Please design the cross-beam from which a beach cleaning robot's pickup is lifted. Measure x from the robot's centreline.

- Two steel posts, 40 mm wide and 60 mm fore and aft, stand under it at x = ±470.
- Two actuators act at x = ±245. Each has a pair of 8 mm steel lugs, 39 mm high, on the beam's front face, with the pin 55 mm ahead of that face at mid-height.
- Each actuator pulls with up to 3 kN, downward and 19° to 37° forward of vertical. The force can reverse.
- Side rails, 25 mm square and flush with the beam's top, butt against its ends at x = ±618.5.
- A control box stands on top on rubber mounts with M6 studs, 18 mm long, at x = ±370 on the beam's middle line.

It lives in salt air. We need 60 a year.

The lugs, posts and rails are all steel, so a welded S235 tube is the direct answer. It is sawn to 1,237 mm and drilled, with no tooling.

The section is 60 × 40 × 3 mm with the 60 mm side fore and aft. That matches the posts below, and the 40 mm front face takes the 39 mm lugs.

Each actuator sits 225 mm inside its post. With the pull 37° forward, 3 kN gives 2.4 kN × 225 mm = 540 N m vertically and 1.8 kN × 225 mm = 405 N m horizontally. Added at the corner, that is about 125 MPa. The pin is 85 mm ahead of the beam's middle, so the pull also twists the beam with 2.4 kN × 85 mm = 204 N m, which is 16 MPa of shear. Together that is about 128 MPa against a yield of 235 MPa.

A 3 mm wall holds too little thread for the box's mounts. The top wall therefore has two 9 mm holes at x = ±370 for M6 rivet nuts.

Bare S235 rusts in salt air, so the beam is painted after welding, with an epoxy primer under a black top coat. The side rails are lower than the beam and leave a 12 mm high gap into its bore at each end, where paint doesn't reach far. Cavity wax is therefore sprayed in through both gaps after painting, with a lance that reaches the middle, 620 mm in; the gaps then stay open as drains.

CAD program (build123d, mm):

```python
"""Portal beam. It runs along z, which is the brief's x, from its middle; y is up."""

from functools import cache
from build123d import *

SIDES = (-1, 1)
X, Y, Z = Vector(1, 0, 0), Vector(0, 1, 0), Vector(0, 0, 1)
RIVET_NUT = {6: 9, 8: 11}
TOP_SCREW_X = 631
WALL = 3
TUBE, LIGHT_TUBE = (40, 60), 25
BEAM_HALF = TOP_SCREW_X - LIGHT_TUBE / 2
DAMPER_X = 370


def at(point, z=Z, x=None):
    """A place whose z axis points along z."""
    return Plane(origin=point, z_dir=z, x_dir=x or (Y if abs(Vector(z).normalized().X) > 0.9 else X - Vector(z).normalized() * Vector(z).normalized().X)).location


def drill(places, d, depth):
    """Holes that go down from each place."""
    with Locations(*places):
        Cylinder(d / 2, depth, align=(Align.CENTER, Align.CENTER, Align.MAX), mode=Mode.SUBTRACT)


def tube(width, height, length):
    """Rectangular hollow section along z, about its middle."""
    with BuildSketch(mode=Mode.PRIVATE) as section:
        RectangleRounded(width, height, WALL + 1)
        RectangleRounded(width - 2 * WALL, height - 2 * WALL, 1, mode=Mode.SUBTRACT)
    extrude(section.sketch, length / 2, both=True)


@cache
def make_portal_beam():
    """Painted after welding, then waxed inside through its ends, which stay open below the side rails as drains."""
    with BuildPart() as beam:
        tube(*TUBE[::-1], 2 * BEAM_HALF)
        drill([at((0, TUBE[0] / 2, s * DAMPER_X), Y) for s in SIDES], RIVET_NUT[6], WALL)
    return beam.part


result = make_portal_beam()
```
